A short gear shaft in a robot wrist runs in two ball bearings, 20 × 47 × 14 mm. Something must hold their inner rings apart.

- The shaft's journal is 20 mm and its bearings' facing sides are 68 mm apart.
- A tube of 40 mm bore, fixed in the housing, keeps the outer rings apart by the same length.
- A screw in the shaft's end draws a gear, both inner rings and this part against a shoulder with about 4 kN. None of that may pass through the balls.
- It may touch only the inner rings, whose shoulders are about 28 mm across.
- It turns with the shaft at up to 4,600 rpm, in grease.
- 800 a year.

If this sleeve and the outer tube differ in length by more than the bearings' play, the balls are loaded against each other. Length is therefore the one dimension that counts. It is 68 mm, and each sleeve is paired with an outer tube within 0.03 mm, which is easier than holding both to a tight tolerance.

The outside is 26 mm, so it stays on the inner rings' shoulders and 7 mm clear of the fixed tube all round. The bore is 20.1 mm and slides over the journal by hand.

After the 0.5 mm chamfers each end face has about 140 mm². The inner rings have 1 mm corners at their bores, which leave about 110 mm² of it in touch, so 4 kN presses with only 36 MPa. Plain C45 takes that unhardened, and turning finishes the part.

CAD program (FreeCAD, mm):

```python
"""J5 cross inner spacer."""

import FreeCAD as App
import Part
from FreeCAD import Vector

LEAD = 0.5  # lead-in chamfer
MITRE_BACK = 28
BEARING = {"6204": (20, 47, 14)}
INNER_SPACER = (10.05, 13)  # inner and outer radius
GEAR_FACE = -124

inner, outer = INNER_SPACER
length = -GEAR_FACE - MITRE_BACK - 2 * BEARING["6204"][2]

profile = [
    Vector(inner + LEAD, 0, 0),
    Vector(inner, 0, LEAD),
    Vector(inner, 0, length - LEAD),
    Vector(inner + LEAD, 0, length),
    Vector(outer - LEAD, 0, length),
    Vector(outer, 0, length - LEAD),
    Vector(outer, 0, LEAD),
    Vector(outer - LEAD, 0, 0),
]
face = Part.Face(Part.makePolygon(profile + profile[:1]))
piece = face.revolve(Vector(0, 0, 0), Vector(0, 0, 1), 360)

result = piece
Part.show(result)
```
